Middle housing of a small steering servo, 50,000 a year, for damp, dusty air. Datum: upper seam z0, case centre x0 y0, output toward +x.

- Cover above; base at z-19.4; outlines 40.4 x 20. Four 2 mm screws pass through at 35.6 x 15.2.
- Motor, 17 dia x 15: axis x-9.45, front z-2.2, boss 4.5 x 1.2, M1.6 holes at y±5.5, 3.7 mm pinion up to z1.2.
- Two 1.5 mm steel pins: feet at x-0.45 z-2.2 and x-9.9 z2.8.
- A 15.5 mm wheel drops down the first pin and rests at z-0.7. A bell gear, bore 7.2 at z0.6 narrowing to 6.8, rests at z4.6 on the second; its toothed rim, 16.4 across, spans z0.6 to 2.1.
- At x10.6: bearing inner ring, 6 bore, z2 to 5, 100 N; potentiometer, 12 dia, front z-8, 4.6 x 1.6 bush and 3 mm shaft upward, screw ear at -7.2, 4.6 from its axis.
- Board, 30.6 x 17.4: upper face z-17.5.
- Lead grommet, neck 6.1 x 3.1, pinched to 5.8 x 2.8 by the case: lower seam, +x end.

Everything in the servo is located from this piece, so I mould it in one: PA6 with 30% glass, 1 mm walls, a 1.2 mm deck and 0.6 degrees of draft on the walls.

A 16 mm well, 1 mm deep, takes the wheel. Its 1.2 mm floor seats the motor, with a 4.52 mm pilot for the boss and two screw holes.

The second pin starts almost above the motor's shaft, so it stands on a hollow turret over the pinion. The wheel would hit that turret on its way down; a scallop of 15.8 mm diameter lets it pass.

The bearing sits on a 5.97 mm journal, bored for the potentiometer's shaft. At 100 N and a 3.5 mm lever, the journal sees about 19 MPa. Its wider foot is cut away toward the wheel, which would otherwise catch it.

Below the deck are a motor cradle, board ledges and a boss for the potentiometer's screw. Lips 0.9 mm high locate the cover.

The part in CadQuery (millimetres):

```python
"""Body."""

import math
import cadquery as cq

CASE_L, CASE_W, CORNER_R = 40.4, 20, 1.2
BODY_H = 19.4
WALL, PLATE, DRAFT = 1, 1.2, 0.6  # side walls; deck, roof and floor; degrees
ROOM_L, ROOM_W, INNER_R = CASE_L - 2 * WALL, CASE_W - 2 * WALL, 0.4
LIP_T, LIP_H, LIP_PLAY = 0.8, 0.9, 0.05  # the lips that set the shells to each other
LEAD_IN = 0.3  # chamfers for assembly
MODULE_1, PINION_1, WHEEL_1 = 0.3, 10, 50  # module and tooth counts of each pair
MODULE_3, PINION_3, WHEEL_3 = 0.45, 10, 32
MODULE_4, PINION_4, WHEEL_4 = 0.65, 10, 24
OUTPUT_X = 10.6
CENTRE_X = OUTPUT_X - MODULE_4 * (PINION_4 + WHEEL_4) / 2
END_X = CENTRE_X - MODULE_3 * (PINION_3 + WHEEL_3) / 2
MOTOR_X = CENTRE_X - MODULE_1 * (PINION_1 + WHEEL_1) / 2
FLOOR_Z, WELL_D, WELL_BAY = -1, 16, (14.8, 1.9)  # the well in the deck, for gear 1; width and corners of its bay for the motor's screws
WHEEL_1_Z = (-0.7, 0.3)
WHEEL_4_Z = (2, 7.5)
END_PLAY = 0.2
BELL_BORE = 7.2
PIN_D = 1.5
END_PIN_Z = 2.8
PIN_BOSS_D = 3.4
BEARING_BORE = 6
BEARING_W = 3
INNER_RING_D = 6.9
SHOULDER_D = 6.6
RELIEF = 0.2
LOWER_BEARING_Z = WHEEL_4_Z[0]
JOURNAL_D = BEARING_BORE - 0.03  # the inner rings slip on
MOTOR_D = 17
MOTOR_Z = FLOOR_Z - PLATE
MOTOR_PILOT_D = 4.52
MOTOR_SCREW_Y = 5.5
MOTOR_SCREW_D = 1.6
TURRET_D, TURRET_DRAFT, TURRET_TOP = 6.8, 3, 4.6
WINDOW_H, SCALLOP_D = 1.6, 15.8
CRADLE_DEPTH = 11
POT_Z = -8
POT_BUSH_D = 4.6
POT_BUSH_H = 1.6
POT_EAR = (-7.2, 4.6)
JOURNAL_BORE = 3.6
SCREW_PITCH = (35.6, 15.2)
CLEAR_D = 2.3
PILOT_D = 1.7
POST_D = 4
BOARD_T = 0.8
BOARD_Z = -BODY_H + LIP_H + END_PLAY
LEDGE_X, LEDGE_T, LEDGE_Y = (-0.5, 13), 1.2, 7.7
NECK = (5.8, 2.8)
NECK_DRAFT = 5

CENTRE, END, MOTOR, OUTPUT = (CENTRE_X, 0), (END_X, 0), (MOTOR_X, 0), (OUTPUT_X, 0)
EAR = (OUTPUT_X + POT_EAR[0], POT_EAR[1])


def tan(degrees):
    return math.tan(math.radians(degrees))


def post(at, d, root, tip, draft=DRAFT):
    """A round boss or core pin, d across at height root, drafted toward height tip."""
    length = abs(tip - root)
    origin, direction = cq.Vector(*at, root), cq.Vector(0, 0, math.copysign(1, tip - root))
    if not draft:
        return cq.Solid.makeCylinder(d / 2, length, origin, direction)
    return cq.Solid.makeCone(d / 2, d / 2 - length * tan(draft), length, origin, direction)


def rounded(length, width, radius):
    return cq.Sketch().rect(length, width).vertices().fillet(radius)


def room_form(depth, post_d):
    """The inside of a shell, less its four corner posts: open on z = 0 and closed at depth."""
    room = (
        cq.Workplane()
        .placeSketch(rounded(ROOM_L, ROOM_W, CORNER_R / 2))
        .extrude(depth, taper=DRAFT)
        .faces(">Z")
        .edges()
        .fillet(INNER_R)
    )
    root = post_d + 2 * depth * tan(DRAFT)
    corner = (
        cq.Workplane(origin=(0, 0, depth))
        .placeSketch(rounded(2 * root, 2 * root, root / 2))
        .extrude(-depth, taper=DRAFT)
        .val()
    )
    corners = (
        cq.Workplane()
        .rarray(SCREW_PITCH[0] + root, SCREW_PITCH[1] + root, 2, 2)
        .eachpoint(lambda loc: corner.moved(loc))
    )
    return room.cut(corners)


def lips():
    """Four straight lips on the seam, between the corner posts, with a lead-in on their outer edges."""
    x, y = (ROOM_L - LIP_T) / 2 - LIP_PLAY, (ROOM_W - LIP_T) / 2 - LIP_PLAY
    return (
        cq.Workplane()
        .pushPoints([(0, y), (0, -y)])
        .rect(SCREW_PITCH[0] - POST_D - 2 * LEAD_IN, LIP_T)
        .pushPoints([(x, 0), (-x, 0)])
        .rect(LIP_T, SCREW_PITCH[1] - POST_D - 2 * LEAD_IN)
        .extrude(LIP_H)
        .faces(">Z")
        .edges(">X or <X or >Y or <Y")
        .chamfer(LEAD_IN)
    )


def notch(x, length):
    """The notch in the seam: along X, drafted both ways from the seam."""
    half, high = NECK[0] / 2, NECK[1] / 2
    narrow = half - high * tan(NECK_DRAFT)
    return (
        cq.Workplane("YZ", origin=(x, 0, -BODY_H))
        .polyline([(half, 0), (narrow, high), (-narrow, high), (-half, 0), (-narrow, -high), (narrow, -high)])
        .close()
        .extrude(length)
    )


def well(z, height, grow=0):
    """The well in the deck: round under gear 1, with a bay for the motor's screws."""
    width, corner = WELL_BAY[0] + 2 * grow, WELL_BAY[1] + grow
    left = MOTOR_X - corner
    return (
        cq.Workplane(origin=((left + CENTRE_X) / 2, 0, z))
        .rect(CENTRE_X - left, width)
        .extrude(height)
        .edges("|Z")
        .fillet(corner)
        .union(post(CENTRE, WELL_D + 2 * grow, z, z + height, 0))
    )


def scallop():
    """The way by which gear 1 comes down its pin, past the turret; where it opens the window, the mould shuts at 3 degrees."""
    low, high = SCALLOP_D / 2, SCALLOP_D / 2 + (WINDOW_H - FLOOR_Z) * tan(TURRET_DRAFT)
    return (
        cq.Workplane("XZ")
        .polyline([
            (0, FLOOR_Z),
            (low, FLOOR_Z),
            (high, WINDOW_H),
            (high + (TURRET_TOP - WINDOW_H) * tan(DRAFT), TURRET_TOP),
            (0, TURRET_TOP),
        ])
        .close()
        .revolve(360, (0, 0, 0), (0, 1, 0))
        .translate((CENTRE_X, 0, 0))
    )


# Shell with its deck, open below
body = (
    cq.Workplane(origin=(0, 0, -BODY_H))
    .placeSketch(rounded(CASE_L, CASE_W, CORNER_R))
    .extrude(BODY_H, taper=DRAFT)
    .cut(room_form(BODY_H - PLATE, POST_D).translate((0, 0, -BODY_H)))
)
bell_way = cq.Workplane(origin=(END_X, 0, 0)).box(BELL_BORE, CASE_W, LIP_H, centered=(True, True, False))
body = body.union(lips().cut(bell_way))  # gear 2 passes here

# Under the deck: motor cradle, floor of the well, on which the motor seats, board ledges, potentiometer seat
web_x = MOTOR_X + MOTOR_SCREW_Y - PLATE / 2
cradle = (
    cq.Workplane(origin=(web_x, 0, 0))
    .box(CASE_L, CASE_L, CASE_L, centered=(False, True, True))
    .intersect(cq.Workplane(obj=post(MOTOR, MOTOR_D + 2 * (END_PLAY + PLATE), -PLATE, -CRADLE_DEPTH)))
)
webs = (
    cq.Workplane(origin=(web_x, 0, -PLATE))
    .rect(PLATE, ROOM_W + WALL / 2)
    .extrude(PLATE - CRADLE_DEPTH, taper=DRAFT)
)
cradle = cradle.union(webs).cut(post(MOTOR, MOTOR_D + 2 * END_PLAY, -PLATE, -CRADLE_DEPTH, -DRAFT))
ledge_w = (ROOM_W + WALL / 2) / 2 - LEDGE_Y
ledges = (
    cq.Workplane(origin=(0, 0, -PLATE))
    .pushPoints([(x, side * (LEDGE_Y + ledge_w / 2)) for x in LEDGE_X for side in (1, -1)])
    .rect(LEDGE_T, ledge_w)
    .extrude(BOARD_Z + BOARD_T + PLATE, taper=DRAFT)
)
body = (
    body.union(cradle)
    .union(well(-PLATE, MOTOR_Z + PLATE, WALL))
    .union(post(END, TURRET_D + WALL, -PLATE, MOTOR_Z, 0))
    .union(ledges)
    .union(post(OUTPUT, POT_BUSH_D + 2 * WALL, -PLATE, POT_Z))
    .union(post(EAR, POST_D, -PLATE, POT_Z))
)

# On the deck: the well, journal of the lower bearing, thrust boss of gear 1
shoulder = (
    cq.Workplane(origin=(OUTPUT_X - SHOULDER_D / 4, 0, 0))
    .box(CASE_W, CASE_W, CASE_W, centered=(False, True, True))  # gear 1 passes here
    .intersect(cq.Workplane(obj=post(OUTPUT, INNER_RING_D, 0, LOWER_BEARING_Z, 0)))
)
journal = (
    cq.Workplane(origin=(OUTPUT_X, 0, 0))
    .circle(JOURNAL_D / 2)
    .extrude(LOWER_BEARING_Z + BEARING_W - RELIEF)
    .faces(">Z")
    .edges()
    .chamfer(LEAD_IN)
)
body = (
    body.cut(well(0, FLOOR_Z))
    .union(shoulder)
    .union(journal)
    .union(post(CENTRE, PIN_BOSS_D, FLOOR_Z, WHEEL_1_Z[0], 0))
)

# Turret of gear 2. Its side is scalloped, so that gear 1 drops straight into mesh with the motor's pinion
turret = (
    cq.Workplane(obj=post(END, TURRET_D, FLOOR_Z, END_PIN_Z, TURRET_DRAFT))
    .union(post(END, PIN_BOSS_D + WALL / 2, END_PIN_Z, TURRET_TOP, TURRET_DRAFT))
    .cut(scallop())
)
body = body.union(turret)

# Motor pilot, a whole ring in the floor, and the pinion's room over it
body = (
    body.cut(post(MOTOR, MOTOR_PILOT_D, MOTOR_Z, FLOOR_Z, 0))
    .cut(post(MOTOR, MOTOR_PILOT_D + 2 * LEAD_IN, MOTOR_Z, MOTOR_Z + 2 * LEAD_IN, 45))
    .cut(post(MOTOR, MOTOR_PILOT_D, FLOOR_Z, WINDOW_H))
)

# Holes
for y in (MOTOR_SCREW_Y, -MOTOR_SCREW_Y):
    body = body.cut(post((MOTOR_X, y), MOTOR_SCREW_D + 0.2, FLOOR_Z, MOTOR_Z, 0))
for x, mouth, floor in ((CENTRE_X, WHEEL_1_Z[0], MOTOR_Z), (END_X, TURRET_TOP, END_PIN_Z)):
    body = (
        body.copyWorkplane(cq.Workplane(origin=(x, 0, mouth)))
        .pushPoints([(0, 0)])
        .cskHole(PIN_D, PIN_D + 2 * RELIEF, 90, mouth - floor)
    )
body = (
    body.cut(post(OUTPUT, POT_BUSH_D + 0.1, POT_Z, POT_Z + POT_BUSH_H + RELIEF, 0))
    .cut(post(OUTPUT, JOURNAL_BORE, POT_Z, LOWER_BEARING_Z + BEARING_W))
    .cut(post(EAR, PILOT_D, POT_Z, MOTOR_Z, 0.5))
)
for x in (-SCREW_PITCH[0] / 2, SCREW_PITCH[0] / 2):
    for y in (-SCREW_PITCH[1] / 2, SCREW_PITCH[1] / 2):
        for end in (0, -BODY_H):
            body = body.cut(post((x, y), CLEAR_D + 0.1, end, -BODY_H / 2, 0.5))
body = body.cut(notch(CASE_L / 2 - 2 * WALL, 3 * WALL))

result = body
```
